A separate piece bridges the gap between pin and socket in a 30 A DC connector. Zero is the inner face of the socket's rolled rim.

- Fit a round bore of 4.5 mm, between the rim, which has a 4.15 mm hole, and three stops at 10.65 mm.
- Touch a 4.0 mm pin with a 1 mm tip radius. The pin reaches 4.95 mm past the rim, or 4.6 mm when the connector is pulled to the end of its play.
- Add no more than 0.25 milliohm.
- Add no more than 15 N to the plugging force.
- Keep its force at up to 120 °C.
- Make 1,000,000 a year.

Force must last at 120 °C while current flows through the spring itself, which points to beryllium copper. It is stamped as a comb from 0.15 mm strip, with the leaves arched in the flat, then closed to a split ring and tinned.

Nine leaves, each 1 mm wide and 6.4 mm long, share the current. Each stands on the socket at both ends and presses its crown on the pin. The crown lies 2 mm from the front, so even at the end of the play it touches the pin 1.6 mm behind the tip's rounding.

The pin pushes each crown out by 0.15 mm, which takes about 2.4 N. The front end carries about 1.28 N of that, as the ring clamps the other end. The moment under the crown is then 1.28 N × 2 mm, and over a section modulus of 0.00375 mm³ that is about 685 MPa, so the strip must be hard. Friction is about 9 × 2.4 × 0.3 = 6.5 N. The resistance is estimated at 0.19 milliohm and needs a test.

CAD program (CadQuery, mm):

```python
"""Contact band."""

from math import cos, pi, tan
import cadquery as cq

PIN_D = 4
BAND_STOP_X = 11.2
SIDES = 9  # lands of the ring, one for each leaf
BAND_X, BAND_PLAY = 0.55, 0.05
LEAF_L, LEAF_W, LEAF_CROWN, LEAF_PRELOAD = 6.4, 1, 2, 0.15
BAND = dict(r=2.19, t=0.15, land=1.05, start=LEAF_L + 0.2, end=BAND_STOP_X - BAND_X - BAND_PLAY)
CAGE_GAP = 0.3


def prism(r, land, start, end):
    """A rounded bar with a corner on +Z, its lands r from the axis."""
    return (
        cq.Workplane("YZ", origin=(start, 0, 0))
        .transformed(rotate=(0, 0, 90))
        .polygon(SIDES, 2 * r / cos(pi / SIDES))
        .extrude(end - start)
        .edges("|X")
        .fillet(r - land / 2 / tan(pi / SIDES))
    )


def cage(r, t, land, start, end):
    """A split ring of spring strip, its lands r from the axis."""
    gap = (
        cq.Workplane("YZ", origin=(start, 0, 0))
        .rect(CAGE_GAP, 2 * r)
        .extrude(end - start)
        .translate((0, 0, r))
    )
    return prism(r, land, start, end).cut(prism(r - t, land, start, end)).cut(gap)


r, t = BAND["r"], BAND["t"]
back = [(0, -r), (LEAF_CROWN, LEAF_PRELOAD - PIN_D / 2 - t), (LEAF_L, -r), (BAND["start"], -r)]
leaf = (
    cq.Workplane("XZ")
    .polyline(back + [(x, z + t) for x, z in reversed(back)])
    .close()
    .extrude(LEAF_W / 2, both=True)
)

result = cage(**BAND)
for k in range(SIDES):
    result = result.union(leaf.rotate((0, 0, 0), (1, 0, 0), 360 * k / SIDES))
```
